Three equal bars span a gap of 250 mm between two 10 mm steel cheeks under a rail cart. Each cheek has 13.5 mm holes for them.

The first bar is the axle of a plastic cable sheave, 280 mm in diameter, which both turns on it at about 25 rpm and slides along its whole length. The sheave will be bored to suit. It loads the bar with up to 300 N, anywhere between the cheeks.

The other two keep a slack 16 mm cable from jumping off. Their centres are 155.6 and 155.9 mm from the sheave's axis, and the gap to its rim must stay under 8 mm, without touching. Scale and grinding dust get in, nobody will oil anything, and the bars must also hold the cheeks apart. Yearly quantity 180.

Keeping the cable in decides the diameter. From rim to bar centre there are up to 15.9 mm, so a gap under 8 needs a bar of about 16 mm or more. At 25 mm the gaps are 3.1 and 3.4 mm, which a 16 mm cable cannot enter. As an axle the same bar is lightly loaded: 300 N at mid-span gives 300 x 250 / 4 = 19 N m, or 12 MPa.

The sheave slides on it dry, so rust would stop it. I use bright 304 bar, polished.

The bar is sawn to 250 mm and tapped M12 in both ends, with 28 mm of full thread. Screws through the cheeks pull them against its square ends, so it sets their distance without shoulders or spacers. The plain surface runs from cheek to cheek, and the sheave can use all of it.

CAD program (CadQuery, mm):

```python
"""Guide bar."""

import cadquery as cq

SHEAVE_W = 50
SHEAVE_SLIDE = 100
GUIDE_BAR_D = 25
GUIDE_GAP = SHEAVE_W + 2 * SHEAVE_SLIDE
PITCH = {3: 0.5, 4: 0.7, 5: 0.8, 6: 1, 8: 1.25, 10: 1.5, 12: 1.75, 16: 2, 20: 2.5}
THREAD_L = {3: 8, 6: 12, 8: 18, 10: 24, 12: 28, 16: 31, 20: 32}  # of blind holes


def drill_depth(d):
    return THREAD_L[d] + 3 * PITCH[d]


def tapped(body, d, face):
    """Blind thread in the middle of the selected face."""
    return (
        body.faces(face)
        .workplane(origin=(0, 0, 0))
        .cboreHole(d - PITCH[d], d, THREAD_L[d], drill_depth(d))
    )


bar = cq.Workplane("XY").circle(GUIDE_BAR_D / 2).extrude(GUIDE_GAP / 2, both=True)
for face in ("<Z", ">Z"):
    bar = tapped(bar, 12, face)

result = bar
```
